A search radar turns at 360 deg/s on top of a turret. This part joins its two feet to the hub that drives them. Datum: the turning axis; the radar faces front.

- Hub below: rim 98 mm outside, 74 inside, with an O-ring of 80 mm in its top face. The rim can be tapped M4.
- Feet above: each 44 mm wide, centred 58 mm left and right, from 50 mm ahead of the axis to 72 behind, tapped M5 from below.
- Under the left side: a guide block, 21 x 26 mm, its centre 60.5 mm out. A locking pin in it, 58 mm out, stops against this part.
- Ahead: a compass, 68 x 28 mm, centred 65 mm forward, two M4 threads 52 mm apart.
- Load: about 10 kg, and 16 N m from a gust on the radar.
- IP66 jets. 60 a year.

Everything bolts to one of two parallel faces, so a flat 6061 plate milled in the vise does it: 142 x 160 x 8 mm. A recess of 98 mm, 2 mm deep, centres it on the hub, and its floor closes the O-ring.

The feet leave only 72 mm free between them. So the six M4 hub screws stand on a 90 mm circle in two groups, front and rear, at 50, 90 and 130° and opposite. There they miss the feet and lie outside the O-ring. In the gust the worst one takes about 80 N.

Each foot has five M5 screws from below, at 40 and 20 mm ahead and 20, 40 and 60 behind. The gap in the middle lets the guide block in between the screw heads. The block's own two M3 screws come from above, under the left foot, so they are countersunk flush.

Two 4.5 mm holes take the compass. Over the pin the plate is left solid, as its upper stop.

CAD program (build123d, mm):

```python
"""Radar plate. The turning axis is z, and z = 0 is the top face; front is -y, and left, as seen from the front, is -x."""

import math
from collections import namedtuple
from functools import cache
from build123d import *

Ring = namedtuple("Ring", "bore outer width")                    # the rim of the hub; its width is not used
LEAD_IN = 0.8
CLEARANCE = {3: 3.4, 4: 4.5, 5: 5.5, 6: 6.6, 8: 9, 12: 13.5}
DRILL_POINT = 140
ROTATOR_Z = 694
RADAR_Z = 836
PLATE_SCREWS_AT, PLATE_SCREW_TURNS = 45, (50, 90, 130, 230, 270, 310)
RADAR_HUB = Ring(74, 98, 0)
RADAR_HUB_Z = (97, 104, 136)
STOW_SCREWS = [(-65, -8.5), (-65, 8.5)]
RADAR_PLATE = (142, 160)
RADAR_PLATE_T = 8
RADAR_FOOT_X = 58
RADAR_FOOT_ROWS = (-40, -20, 20, 40, 60)
COMPASS_SCREWS = [(-26, -65), (26, -65)]
HANGING = (Align.CENTER, Align.CENTER, Align.MAX)
FLIP = Rot(180, 0, 0)


def polar(r, degrees):
    return r * math.cos(math.radians(degrees)), r * math.sin(math.radians(degrees))


def spots(points, z, up=True):
    """Places on the face at z, which looks up or down."""
    return [Pos(x, y, z) * (Location() if up else FLIP) for x, y in points]


def drill(places, d, depth, blind=False):
    with Locations(*places):
        Cylinder(d / 2, depth, align=HANGING, mode=Mode.SUBTRACT)
        if blind:
            with Locations((0, 0, -depth)):
                Cone(0, d / 2, d / 2 / math.tan(math.radians(DRILL_POINT / 2)), align=HANGING, mode=Mode.SUBTRACT)


def lead_in(places, d):
    with Locations(*places):
        Cone(d / 2 - LEAD_IN, d / 2 + LEAD_IN, 2 * LEAD_IN, align=HANGING, mode=Mode.SUBTRACT)


def seat_bore(places, d, depth):
    drill(places, d, depth)
    lead_in(places, d)


def countersink(places, m, depth):
    drill(places, CLEARANCE[m], depth)
    with Locations(*places):
        Cone(0, 1.12 * m, 1.12 * m, align=HANGING, mode=Mode.SUBTRACT)


def rounded(w, h, r):
    with BuildSketch(mode=Mode.PRIVATE) as shape:
        RectangleRounded(w, h, r)
    return shape.sketch


HUB_RECESS = RADAR_HUB_Z[2] + RADAR_PLATE_T - (RADAR_Z - ROTATOR_Z)
PLATE_SCREWS = [polar(PLATE_SCREWS_AT, a) for a in PLATE_SCREW_TURNS]
FOOT_SCREWS = [(i * RADAR_FOOT_X, y) for i in (-1, 1) for y in RADAR_FOOT_ROWS]


@cache
def make_radar_plate():
    with BuildPart() as part:
        extrude(rounded(*RADAR_PLATE, 5), -RADAR_PLATE_T)
        seat_bore(spots([(0, 0)], -RADAR_PLATE_T, False), RADAR_HUB.outer, HUB_RECESS)
        countersink(spots(PLATE_SCREWS, 0), 4, RADAR_PLATE_T)
        countersink(spots(STOW_SCREWS, 0), 3, RADAR_PLATE_T)
        drill(spots(FOOT_SCREWS, 0), CLEARANCE[5], RADAR_PLATE_T)
        drill(spots(COMPASS_SCREWS, 0), CLEARANCE[4], RADAR_PLATE_T)
    return part.part


result = make_radar_plate()
```
